- Carries the gear motor and idler screw of a toy robot's left track, and joins them to the body. Dry rooms.
- Datum: drive axle, in the plane of the body wall's outer face; x rearward, z up, y outward, mm.
- Body: 8 mm seats, 2.6 deep, at (x, z) (-58.5, 9.5) and (-42.9, 13.1), each with an M4 thread behind it.
- MG90S servo: case 22.8 x 12.2, flange holes 28 apart, shaft 5.5 off centre, gear tower 11.6 across, and beside it a 5.6 mm gear cap, centred 6 from the shaft toward the case's middle. Its flange must seat at y 3.5.
- M4 screws, heads toward the body: idler (-89, -5), ties (-30.6, 17) and (-28.3, -20.6). Head and washers take 4.4 mm.
- Idler stack and two 6 mm posts, at (-63.5, -22.9) and (-37.5, -22.9), bear at y 8.5.
- Loads: 12 N band pull per axle, 0.18 N m motor torque, 50 N upward at y 17.1.
- Quantity: 100 a year.

The plate fills y 5.5 to 8.5, so it is 3 mm thick. Two 11 mm stand-offs bridge the 5.5 mm to the body and leave 1.1 mm over the screw heads.

I print it in PETG with the outer face on the bed. Pad and stand-offs then grow upward without support.

A 2 mm pad brings the servo's flange to y 3.5 and gives its tapping screws 5 mm of plastic. An 11.7 mm bore, drilled to size, centres the gear tower. The idler and tie holes are drilled to 4.1 mm, so their screws locate as dowels.

Each stand-off ends in a 7.8 mm spigot. The front one has two flats, 7 mm apart, so only the rear one sets the position along the body and the pair cannot jam.

The 50 N load tips the joint with 855 N mm. Over the stand-offs' 5.5 mm radius that is 155 N, shared by two screws.

CAD program (OpenSCAD, mm):

```openscad
/* Inner plate left. Drawn from outside: x runs rearward and y up from a point 32 mm below the drive axle; z runs outward from the plate's face toward the body (here the hull), which is the brief's y 5.5. */

$fn = 96;
eps = 0.01;

// The point that lies a length from start, at an angle.
function polar(start, length, angle) = start + length * [cos(angle), sin(angle)];

M4_CLEAR = 4.5;
M4_FITTED = 4.1;
SERVO_PILOT_D = 1.7;
// chamfer on the spigots' ends, chamfer on the other edges, play round the gear cap
LEAD_IN = 0.4;
EDGE = 0.3;
FIT = 0.2;
DRIVE_OVER_BAND = 64;
IDLER_OVER_BAND = 54;
WHEELBASE = 89;
DRIVE_AXLE = [0, DRIVE_OVER_BAND / 2];
IDLER_AXLE = [-WHEELBASE, IDLER_OVER_BAND / 2];
STANDOFF = 5.5;
PLATE_T = 3;
KEEL_ANGLE = 13;
HULL_BOLT = [-58.5, 41.5];
HULL_BOLT_PITCH = 16;
HULL_BOLTS = [HULL_BOLT, polar(HULL_BOLT, HULL_BOLT_PITCH, KEEL_ANGLE)];
SPIGOT_HOLE = 8;
SPIGOT_LENGTH = 1.5;
SPIGOT_PLAY = 0.2;
SPIGOT_FLATS = 7;
PLATE_REAR_R = 25.5;
PLATE_FRONT_R = 21;
TIE_RADIUS = 35;
TIE_ANGLES = [151, 216];
TIES = [for (a = TIE_ANGLES) polar(DRIVE_AXLE, TIE_RADIUS, a)];
LONG_BOLTS = concat([IDLER_AXLE], TIES);
STANDOFF_D = 11;
PAD = [34, 16.5];
PAD_H = 2;
PAD_CORNER_R = 1.5;
SERVO_SHAFT_OFF = 5.5;
SERVO_OPENING = [23.2, 12.6];
SERVO_HOLE_PITCH = 28;
TOWER_PILOT_D = 11.7;
GEAR_CAP_D = 5.6;
GEAR_CAP_OFF = 6;
SERVO_HOLES = [for (way = [-1, 1]) -SERVO_SHAFT_OFF + way * SERVO_HOLE_PITCH / 2];

// A disc on z = 0 with a chamfer round its top.
module edged_disc(r, h) {
    cylinder(r = r, h = h - EDGE);
    translate([0, 0, h - EDGE]) cylinder(r1 = r, r2 = r - EDGE, h = EDGE);
}

// The plate that a string closes round two circles.
module two_circles(a, a_r, b, b_r) {
    hull() {
        translate(a) edged_disc(a_r, PLATE_T, $fn = 192);
        translate(b) edged_disc(b_r, PLATE_T, $fn = 192);
    }
}

// A hole through everything, chamfered at the plate's top; slot draws it out toward -x.
module drill(d, slot = 0) {
    depth = STANDOFF + SPIGOT_LENGTH + eps;
    hull()
        for (x = [0, -slot])
            translate([x, 0, -depth]) cylinder(d = d, h = depth + PLATE_T + eps);
    hull()
        for (x = [0, -slot])
            translate([x, 0, PLATE_T - EDGE])
                cylinder(r1 = d / 2, r2 = d / 2 + EDGE + eps, h = EDGE + eps);
}

// The servo's gear tower and the cap of the gear beside it.
module tower(d, cap_d) {
    drill(d);
    drill(cap_d, GEAR_CAP_OFF);
}

module servo_pad() {
    corner = PAD / 2 - [PAD_CORNER_R, PAD_CORNER_R];
    difference() {
        hull()
            for (x = [-1, 1], y = [-1, 1])
                translate([x * corner[0], y * corner[1], eps])
                    mirror([0, 0, 1]) edged_disc(PAD_CORNER_R, PAD_H + eps);
        // MG90S case
        translate([-SERVO_OPENING[0] / 2, -SERVO_OPENING[1] / 2, -PAD_H - eps])
            cube([SERVO_OPENING[0], SERVO_OPENING[1], PAD_H + 3 * eps]);
        translate([0, 0, EDGE - PAD_H])
            mirror([0, 0, 1])
                linear_extrude(height = EDGE + eps,
                               scale = [for (s = SERVO_OPENING) 1 + 2 * (EDGE + eps) / s])
                    square(SERVO_OPENING, center = true);
    }
}

module spigot() {
    r = (SPIGOT_HOLE - SPIGOT_PLAY) / 2;
    tip = -STANDOFF - SPIGOT_LENGTH;
    rotate_extrude()
        polygon([[0, tip], [r - LEAD_IN, tip], [r, tip + LEAD_IN],
                 [r, -STANDOFF + 0.5], [0, -STANDOFF + 0.5]]);
}

difference() {
    union() {
        two_circles(DRIVE_AXLE, PLATE_REAR_R, IDLER_AXLE, PLATE_FRONT_R);
        translate(polar(DRIVE_AXLE, -SERVO_SHAFT_OFF, KEEL_ANGLE))
            rotate(KEEL_ANGLE) servo_pad();
        for (p = HULL_BOLTS)
            translate([p[0], p[1], -STANDOFF]) cylinder(d = STANDOFF_D, h = STANDOFF + 1);
        // the front spigot has two flats, so that only the rear one sets the module's place along the hull
        translate(HULL_BOLTS[0])
            rotate(KEEL_ANGLE)
                intersection() {
                    spigot();
                    translate([0, 0, -STANDOFF])
                        cube([SPIGOT_FLATS, SPIGOT_HOLE, 4 * SPIGOT_LENGTH], center = true);
                }
        translate(HULL_BOLTS[1]) spigot();
    }

    translate(DRIVE_AXLE)
        rotate(KEEL_ANGLE) tower(TOWER_PILOT_D, GEAR_CAP_D + 2 * FIT);
    for (p = LONG_BOLTS)
        translate(p) {
            drill(M4_FITTED);
            translate([0, 0, -eps])
                cylinder(r1 = M4_FITTED / 2 + EDGE + eps, r2 = M4_FITTED / 2, h = EDGE + eps);
        }
    for (p = HULL_BOLTS)
        translate(p) drill(M4_CLEAR);

    for (x = SERVO_HOLES)
        translate(polar(DRIVE_AXLE, x, KEEL_ANGLE))
            translate([0, 0, -PAD_H - eps])
                cylinder(d = SERVO_PILOT_D, h = PLATE_T + PAD_H + 2 * eps);
}
```
